Four tyres a year for a small two-wheeled combat robot that pushes on painted board. Grip is what limits it.

The tyre goes on a printed hub. Its rim is 20.5 mm across, 14.6 mm wide and 17.3 mm in the bore, with twelve ribs along it, 1.6 mm wide and 1 mm high. Measured from the gearbox's front face, the rim runs from 2.5 to 17.1 mm; the robot's width limit is at 25 mm.

The axle is 12 mm above the belly, and the belly must stay off the floor. A wall stands 17.75 mm ahead of the axle.

Expect up to 0.022 N m per wheel in a push, 0.092 N m if the motor stalls, and 50 N on the tyre, upward from a landing or outward when it is hooked.

Soft silicone grips painted board, and it can be cast round the hub, so tyre and rim fit without stretching or glue. For four a year, a simple cup with a cover does as a mould.

At 29 mm across, the tyre reaches 2.5 mm below the belly and stays 3.25 mm from the wall ahead. That leaves 4.25 mm of rubber over the rim and 3.25 mm over the ribs. It is 17.6 mm wide and starts 1 mm from the gearbox.

Silicone bonds poorly to the print, so shape does the holding. The rubber fills the gaps between the ribs, which take the torque. A lip 1.5 mm thick folds over each face of the rim, down to an 18.5 mm opening. The rim's bore is 17.3 mm, so a narrow ring of its face stays bare for the mould to shut on. Whether the lips hold 50 N outward must be tested.

The tread's edges are rounded, 1.5 mm inside and 0.6 mm outside.

The part in build123d (millimetres):

```python
"""Tyre. Z runs outward along the axle from the tyre's inner face, which is 1 mm out from the gearbox's front face."""

from build123d import *

TYRE_D = 29
TYRE_W = 17.6
TYRE_OPENING = 18.5
TYRE_LIP = 1.5
TYRE_INNER_R, TYRE_OUTER_R = 1.5, 0.6
RIM_D = 20.5
RIBS, RIB_W, RIB_H = 12, 1.6, 1  # key the tyre to the rim
ON_BASE = (Align.CENTER, Align.CENTER, Align.MIN)


def ribbed_rim():
    with BuildSketch() as sketch:
        Circle(RIM_D / 2)
        with PolarLocations(RIM_D / 2, RIBS):
            Rectangle(2 * RIB_H, RIB_W)
    return sketch.sketch


with BuildPart() as tyre:
    Cylinder(TYRE_D / 2, TYRE_W, align=ON_BASE)
    fillet(tyre.edges().sort_by(Axis.Z)[0], TYRE_INNER_R)
    fillet(tyre.edges().sort_by(Axis.Z)[-1], TYRE_OUTER_R)
    Hole(TYRE_OPENING / 2)
    with BuildSketch(Plane.XY.offset(TYRE_LIP)):
        add(ribbed_rim())
    extrude(amount=TYRE_W - 2 * TYRE_LIP, mode=Mode.SUBTRACT)

result = tyre.part
```
